A drone's satellite receiver and compass stand on an open deck on its back. This part covers them and carries a separate antenna cover. Datum: the deck's face at the craft's centre, y rearward.

- Seat on the body 4 mm above the deck. Outline: radius 26.5 about y -28 and radius 48.5 about y 19.5, joined by tangents. A well 5 mm inside it drops to the deck.
- Sponge seal in a 1 mm deep recess of the seat, which is open to the well. The seal is 3 mm wide, 1.9 mm inside the outline; 1.5 mm free, to be squeezed to 1 mm.
- Screw holes of 2.5 mm through the 1.2 mm deck at ±19, -18 and ±31, 33, used from below by 2.2 x 6.5 mm tapping screws.
- Receiver: 34 mm square at y 20, 7.2 mm high. Compass: 10 mm square at y -18, 8 mm high.
- Antenna cover: radius 11 about y -23.5 and radius 29 about y 20, resting 9 mm above the deck and glued to this part.
- Sun, rain and knocks; radio signals must pass.

Metal or carbon would screen the antenna, so this is a plastic part. It faces the sun for years, and ASA keeps its colour and toughness outdoors without paint.

Four bosses reach down to the deck and stop there, so the plastic, not the screw torque, sets the seal's squeeze at a third. The screws come from below into 1.8 mm pilots 6 mm deep, and leave no holes in the top. A skirt 1.5 mm deep passes the seal and enters the well by 0.5 mm, with 0.2 mm of play. It centres the cap only once the seal is squeezed; at 2.5 mm deep it would be 1 mm into the well when the cap meets the free seal.

The roof climbs inward in six rounded ribs, each 0.9 mm higher than the last. They stiffen a wall that is about 1.5 mm thick under the grooves, except the outermost. That one runs above the seal, where the roof's slope alone would leave only 0.8 mm, too thin to pack the thicker rim outside it or to take knocks well. So its floor is level and up to 0.4 mm higher, which leaves 1.2 mm; the groove is still 0.4 mm deep below the outermost rib's crest. At the middle a ledge 2.5 mm wide carries the antenna cover, inside a recess with 0.2 mm of play. The opening within the ledge also lets the mould's core shut off there, so the cap needs no slides.

The model, in CadQuery:

```python
"""Cap. The deck's face, the brief's datum, lies at z = 77 here."""

import math
import cadquery as cq

WALL = 1.2
DRAFT = 1
LIP_PLAY = 0.2
PILOT = 1.8
BOSS = 4.6
CAP_Z, DECK_Z = 81, 77  # the deck under the cap
CAP_EGG = (-28, 26.5, 19.5, 48.5)
COVER_EGG = (-23.5, 11, 20, 29)
CAP_RIBS, CAP_RIB_TOP, CAP_RIB_STEP, CAP_RIB_W, CAP_RIB_R = 6, 82.6, 0.9, 0.8, 1.1  # the width is a share of their pitch
WELL_IN, LEDGE_Z, LEDGE_W = 5, 86, 2.5
CAP_SCREWS = [(-19, -18), (19, -18), (-31, 33), (31, 33)]


def lean(rise, degrees):
    return rise * math.tan(math.radians(degrees))


def egg(sizes, z, inset=0):
    """Two circles and their tangents."""
    y0, r0, y1, r1 = sizes[0], sizes[1] - inset, sizes[2], sizes[3] - inset
    s = (r1 - r0) / (y1 - y0)
    (a, b), (c, d) = ((r * math.sqrt(1 - s * s), y - r * s) for y, r in ((y0, r0), (y1, r1)))
    return (
        cq.Workplane("XY", origin=(0, 0, z))
        .moveTo(-a, b)
        .threePointArc((0, y0 - r0), (a, b))
        .lineTo(c, d)
        .threePointArc((0, y1 + r1), (-c, d))
        .close()
    )


def cap_egg(share):
    """Outlines from the cap's rim (0) to the cover's (1)."""
    return [a + (b - a) * share for a, b in zip(CAP_EGG, COVER_EGG)]


def loft(*outlines):
    """A solid with straight walls from outline to outline."""
    return cq.Workplane(obj=cq.Solid.makeLoft([outline.val() for outline in outlines], True))


top = CAP_RIB_TOP + (CAP_RIBS - 1) * CAP_RIB_STEP
skirt = WELL_IN + LIP_PLAY

cap = loft(egg(CAP_EGG, CAP_Z, 0.6), egg(CAP_EGG, CAP_Z + 0.3, 0.6), egg(cap_egg(0.99), top - 0.7))
cap = cap.union(egg(cap_egg(CAP_RIB_W / 2 / CAP_RIBS), CAP_Z).extrude(WALL))  # level floor of the outermost groove, above the seal
for k in range(CAP_RIBS):
    crest = CAP_RIB_TOP + k * CAP_RIB_STEP
    rib = (
        egg(cap_egg(k / CAP_RIBS), CAP_Z)
        .extrude(crest - CAP_Z)
        .cut(egg(cap_egg((k + CAP_RIB_W) / CAP_RIBS), CAP_Z).extrude(crest - CAP_Z))
        .faces(">Z")
        .edges()
        .fillet(CAP_RIB_R)
    )
    cap = cap.union(rib)

cap = cap.union(loft(egg(CAP_EGG, CAP_Z - 1.5, skirt + lean(1.5, 3)), egg(CAP_EGG, CAP_Z, skirt)))
cap = cap.cut(
    loft(
        egg(CAP_EGG, CAP_Z - 1.5, skirt + WALL),
        egg(CAP_EGG, CAP_Z + 0.4, skirt + WALL + 0.1),
        egg(cap_egg(1), LEDGE_Z - WALL),
        egg(COVER_EGG, LEDGE_Z - WALL + 0.2, LEDGE_W),
        egg(COVER_EGG, top, LEDGE_W + 0.1),
    )
)
cap = cap.cut(egg(COVER_EGG, LEDGE_Z, -LIP_PLAY).extrude(top - LEDGE_Z))

boss_height = LEDGE_Z - 1.6 - DECK_Z
boss = cq.Solid.makeCone(BOSS / 2, BOSS / 2 + lean(boss_height, DRAFT), boss_height)
screws = cq.Workplane("XY", origin=(0, 0, DECK_Z)).pushPoints(CAP_SCREWS)
cap = cap.union(screws.eachpoint(lambda loc: boss.moved(loc), True))
cap = cap.cut(screws.circle(PILOT / 2).extrude(6))

result = cap
```
